Two free wheels at the robot's tail measure distance. This part carries their axle and keeps them on the floor. Datum: the axle's middle; x to the tail, z up, mm.

It pivots at x 25, z 3, on 6 mm sleeves from y ±16 to ±24 beside a fixed bracket. Flanged bearings, 4 x 8 x 3, carry the axle, which is 5 across between them; the wheels begin at y ±25.7. A spring 6.5 outside pushes down at x 13 with 2 N. A round sensor, 4 x 10, faces the near wheel at z 8 and y −25.7.

The wheels drop 9 and rise 7.5. A beam 13 wide, 13 above the axle, stops them; when lifted, the arm hangs on the bracket's lip, which rises from (14, −1.4) to (20, 1). Someone leaning on the tail puts 95 N on the two wheels. Ten a year.

A cross tube, two side arms, a spring seat and a sensor holder make an awkward shape to machine, so it is printed in PA12. Only the bearing seats need accuracy; they are sized on the mill to 8.04 mm, and the bearings are glued in.

The tube is 11 mm across and 50 mm long, with a 6.6 mm bore that clears the axle. Its top meets the beam after exactly 7.5 mm of rise. With 95 N on the wheels it bends beside the beam with about 47 N × 17 mm ÷ 114 mm³ = 7 MPa, so the nylon is safe.

Arms 7.4 mm thick run back to the sleeves, which they fit with 6.4 mm holes. A bridge 2.5 mm thick joins them. It has a spigot for the spring on top, and hangs on the bracket's lip when the robot is lifted.

The sensor slides into a 4.3 mm hole, 10 mm long, in a boss above the near bearing, so its gap to the wheel can be set before it is glued.

CAD program (FreeCAD, mm):

```python
"""Odometer block. A sprung arm round the wheels' axle: it keeps them on the floor from 9 below the tracks' line to 7.5 above it."""

import FreeCAD as App
import Part
from FreeCAD import Vector

GLUE_GAP = 0.02
SMALL_BEARING = (4, 8, 9.2, 3, 0.6)  # MF84ZZ: bore, outside, flange, width, the flange's thickness
SMALL_W = SMALL_BEARING[3]
SIDES = (-1, 1)
SLEEVE_L = 8
LUG_R = 5
ODO = (283, 14)
ODO_Y = 25
ODO_SEAT = SMALL_BEARING[1] + 2 * GLUE_GAP  # room for epoxy; retaining compound is meant for metal seats, not nylon
ODO_PIVOT = (308, 17)
ODO_TUBE_R = 5.5
ODO_FORK_Y = 16
ODO_SPRING_X = 296
ODO_SPRING_D = 6.5
ODO_SPRING_WIRE = 0.45
MAGNET_R = 8
HALL = (4, 10)
Y = Vector(0, 1, 0)


def block(x, y, z):
    """A block between two values on each axis."""
    return Part.makeBox(x[1] - x[0], y[1] - y[0], z[1] - z[0], Vector(x[0], y[0], z[0]))


def spigot(outer, wire, at):
    """Keeps the end of a coil spring in place."""
    return Part.makeCylinder(outer / 2 - wire - 0.3, 1.5, at)


def slot(a, b, r, length):
    """A round-ended plate from a to b, extruded along +y."""
    u = (b - a).normalize() * r
    n = u.cross(Y)
    wire = Part.Wire([
        Part.LineSegment(a + n, b + n).toShape(),
        Part.Arc(b + n, b + u, b - n).toShape(),
        Part.LineSegment(b - n, a - n).toShape(),
        Part.Arc(a - n, a - u, a + n).toShape(),
    ])
    return Part.Face(wire).extrude(Y * length)


x, z = ODO_PIVOT[0] - ODO[0], ODO_PIVOT[1] - ODO[1]
arm = Part.makeCylinder(ODO_TUBE_R, 2 * ODO_Y, Vector(0, -ODO_Y, 0), Y)

fork_w = SLEEVE_L - 0.6
for s in SIDES:
    y = s * (ODO_FORK_Y + SLEEVE_L / 2) - fork_w / 2
    lug = slot(Vector(0, y, 0), Vector(x, y, z), LUG_R, fork_w)
    lug = lug.cut(Part.makeCylinder(3.2, fork_w + 2, Vector(x, y - 1, z), Y))  # turns on a 6 mm sleeve
    arm = arm.fuse(lug)

# this bridge seats the spring, and hangs on the bracket's lip
arm = arm.fuse(block((0, x - LUG_R - 2), (-ODO_FORK_Y - 1, ODO_FORK_Y + 1), (z, ODO_TUBE_R))).removeSplitter()
arm = arm.fuse(spigot(ODO_SPRING_D, ODO_SPRING_WIRE, Vector(ODO_SPRING_X - ODO[0], 0, ODO_TUBE_R)))

arm = arm.fuse(slot(Vector(0, -ODO_Y, 0), Vector(0, -ODO_Y, MAGNET_R), (HALL[0] + 3.5) / 2, HALL[1])).removeSplitter()
arm = arm.cut(Part.makeCylinder(HALL[0] / 2 + 0.15, HALL[1], Vector(0, -ODO_Y, MAGNET_R), Y))

arm = arm.cut(Part.makeCylinder(3.3, 2 * ODO_Y + 2, Vector(0, -ODO_Y - 1, 0), Y))
for s in SIDES:
    arm = arm.cut(Part.makeCylinder(ODO_SEAT / 2, SMALL_W, Vector(0, s * ODO_Y, 0), Y * -s))

result = arm.removeSplitter()
Part.show(result)
```
